Where a robot's cables leave a hollow shaft and enter the forearm, something must grip each line, so that the twist of the joint (190° each way) stays in the shaft behind it. The seat is a plain bore, Ø48 and 10 mm long. Six lines pass: two motor leads of 8 mm, a signal line of 6 mm, two air hoses of 4 mm and an earth wire of 3 mm; the leads already carry plugs too big for any close hole, and 400 sets are needed a year.

The plugs decide the shape: the lines can't be threaded through, so they must go in from the side. I cut a disc from 8 mm NBR sheet, with a hole for each line and a 0.6 mm slit from each hole to the rim. Flat cutting makes all of that in one go.

Each hole is 0.6 mm smaller than its line, and the disc is 49 mm across for a 48 mm bore. Pressing it in all but closes the slits and tightens the rubber on the lines, so it needs no clamp or screw.

The holes lie on a 24 mm circle at 60° steps. The earth wire sits between the two thick motor leads, which keeps at least 5.6 mm of rubber between neighbouring holes. With 8 mm of thickness the bush lies wholly inside the 10 mm bore.

CAD program (build123d, mm):

```python
"""Cable bush."""

from functools import cache
from build123d import *

ROOT_BORE = 48


def steps(count, first=0):
    return tuple(first + 360 * k / count for k in range(count))


BUSH_T = 8
BUSH_PCD = 24
BUSH_GRIP = 0.6
BUSH_SLIT = 0.6
LANES = {"J2": (9, 7.9, -4.6), "J3": (9, -5, -7.6), "J4": (8, -8.3, 4.9), "J5": (8, -1.2, 9.6), "J6": (8, 5.2, 4),
         "signals": (6, 0.4, -1.8), "air 1": (4, -2, 3.1), "air 2": (4, -5, -0.6), "earth": (3, 4.9, 10.4)}  # each cable's diameter and its place in the harness
BUSH_WAYS = dict(zip(("earth", "J5", "air 1", "air 2", "signals", "J6"), steps(6)))  # degrees round the cable bush


@cache
def make_cable_bush():
    """Grips each line where the harness leaves the J4 shaft; they are pushed in through the slits."""
    with BuildPart() as bush:
        with BuildSketch():
            Circle(ROOT_BORE / 2 + 0.5)
            for name, angle in BUSH_WAYS.items():
                with Locations(Rot(0, 0, angle) * Pos(BUSH_PCD / 2, 0)):
                    Circle((LANES[name][0] - BUSH_GRIP) / 2, mode=Mode.SUBTRACT)
                    Rectangle(ROOT_BORE / 2, BUSH_SLIT, align=(Align.MIN, Align.CENTER), mode=Mode.SUBTRACT)
        extrude(amount=BUSH_T)
    return bush.part


result = make_cable_bush()
```
